In an acid cabinet, air opens a diaphragm valve and a spring shuts it. This part passes both forces to the diaphragm. Heights count from the air cylinder's floor, valve shut.

- Cylinder: 42 mm bore from 0 to 15 mm; below it a 14 mm guide bore from -12.4 to -1.5 mm. Air enters by a 5 mm port at 4 mm.
- O-rings: 11.5 x 1.5 mm on the stem, 37.5 x 2.5 mm on the piston.
- Diaphragm: top at -16.4 mm, with an M6 stud 14 mm long, threaded over its last 10 mm.
- Spring: 28 mm outside, 3.5 mm wire, upper end at 30 mm. It must be 25 mm long when shut, for 300 N.
- Cap: stops the lift at 17.25 mm, after 2.25 mm. Its 10.5 mm hole ends at 38 mm; the valve's state must show there.
- Air: 4.1 to 5.5 bar. At full lift spring and diaphragm resist with an estimated 435 N.
- Acid fumes, 15 to 40 °C.
- 150 a year.

At the lowest air pressure the piston must still beat 435 N. Between the 42 mm bore and the 14 mm stem it has 1231 mm², and 0.41 MPa x 1231 mm² = 505 N.

Stem, piston and indicator pin are one piece. The stem (13.9 mm) and the land (41.8 mm) are turned in one chucking, so they run true in their two bores. Each has an O-ring groove. The upper ring sits at 11 mm and is still inside the straight bore at full lift.

Below the land the piston narrows to 36 mm and ends 1.5 mm above the floor. Air from the port can so spread round and under it.

The spring stands in a groove 10 mm deep, which shortens the valve by as much. The 10 mm pin shows 5 mm above the cap when shut and 7.25 mm when open.

The stem's M6 hole has a 7 mm mouth, 5 mm deep, that clears the stud's unthreaded foot. PVDF withstands the fumes and turns well.

The model, in build123d:

```python
"""Valve piston. Its pin stands out of the cap, and shows the valve's state. z = 0 lies 32 mm below the cylinder's floor."""

from math import ceil
from build123d import *

PORT = 16.66
PORT_PITCH = 1.337
BULKHEAD, BULKHEAD_PITCH = 26.44, 1.814  # G3/4, ISO 228
RIM_Z = 15
DIAPHRAGM_T = 0.6
STEM_D = 14
BONNET_Z = RIM_Z + DIAPHRAGM_T
PISTON_D = 42
CYLINDER_FLOOR = 32
PISTON_TOP = 47
PIN_D = 10
PIN_TOP = 75
STUD, STUD_L, STUD_MOUTH, STUD_FREE, STEM_FREE = 6, 14, 7, 2, 5  # the diaphragm's stud; the mouth of its hole, STEM_FREE deep, clears the unthreaded foot
SPRING_Z = 37
SPRING_D = 28
SPRING_WELL = (11, 29)  # diameters of the spring's groove in the piston
STEM_RING_Z, PISTON_RING_Z = 24, 43
PISTON_GROOVES = ((11.6, STEM_RING_Z, 2), (37.8, PISTON_RING_Z, 3.3))  # root, height, width
G18, G18_PITCH = 9.73, 0.907  # G1/8
UP = (Align.CENTER, Align.CENTER, Align.MIN)
CUT = Mode.SUBTRACT
PITCH = {3: 0.5, 4: 0.7, 5: 0.8, 6: 1, 8: 1.25, 10: 1.5, 12: 1.75, G18: G18_PITCH, PORT: PORT_PITCH, BULKHEAD: BULKHEAD_PITCH}  # ISO 261 coarse, and pipe threads


def round_bar(d, z0, z1, points=((0, 0),), mode=Mode.ADD):
    """Cylinders along z, in the open part."""
    with Locations(*[(x, y, z0) for x, y in points]):
        Cylinder(d / 2, z1 - z0, align=UP, mode=mode)


def bore(d, z0, z1, points=((0, 0),)):
    round_bar(d, z0, z1, points, CUT)


def core(d, pitch=None):
    """The stock drill for a thread."""
    size = d - (pitch or PITCH[d])
    return round(size + 0.001, 1) if size <= 13 else ceil(size * 2) / 2


def drilled_for(d, deep, pitch=None):
    """Depth of the core hole under a blind thread."""
    return deep + round(1.6 * (pitch or PITCH[d]), 1)


def tapped(d, deep, pitch=None):
    """Blind threads, down from z = 0 of the open places."""
    bore(core(d, pitch), -drilled_for(d, deep, pitch), 0)
    bore(d, -deep, 0)


def profile(*points):
    """Half section of a round piece from (diameter, z) corners."""
    with BuildSketch(Plane.XZ) as section:
        Polygon(*[(d / 2, z) for d, z in points], align=None)
    return section.sketch


def ring_groove(root, width, z):
    """For an O-ring, round the z axis of the open part."""
    revolve(profile((root, z - width / 2), (root + 6, z - width / 2), (root + 6, z + width / 2), (root, z + width / 2)), Axis.Z, mode=CUT)


def facing(at, way, x_way=None):
    """A place whose z points the given way."""
    return Location(Plane(at, x_dir=x_way, z_dir=way))


def stud_hole(z, out=-1, length=STUD_L, free=STUD_FREE):
    """Blind, in the open part's end at z, which looks down or up."""
    with Locations(facing((0, 0, z), (0, 0, out))):
        tapped(STUD, length + 1)
        bore(STUD_MOUTH, -free, 0)


stem, land, hub = STEM_D - 0.1, PISTON_D - 0.2, SPRING_D + 8
boss, well = SPRING_WELL
with BuildPart() as piston:
    revolve(profile((0, BONNET_Z), (stem - 1, BONNET_Z), (stem, BONNET_Z + 0.5), (stem, CYLINDER_FLOOR + 1.5), (hub, CYLINDER_FLOOR + 1.5), (hub, PISTON_TOP - 8),
                    (land - 1, PISTON_TOP - 8), (land, PISTON_TOP - 7.5), (land, PISTON_TOP), (well, PISTON_TOP), (well, SPRING_Z), (boss, SPRING_Z), (boss, PISTON_TOP),
                    (PIN_D, PISTON_TOP), (PIN_D, PIN_TOP - 1), (PIN_D - 2, PIN_TOP), (0, PIN_TOP)), Axis.Z)
    for root, z, width in PISTON_GROOVES:
        ring_groove(root, width, z)
    stud_hole(BONNET_Z, free=STEM_FREE)

result = piston.part
```
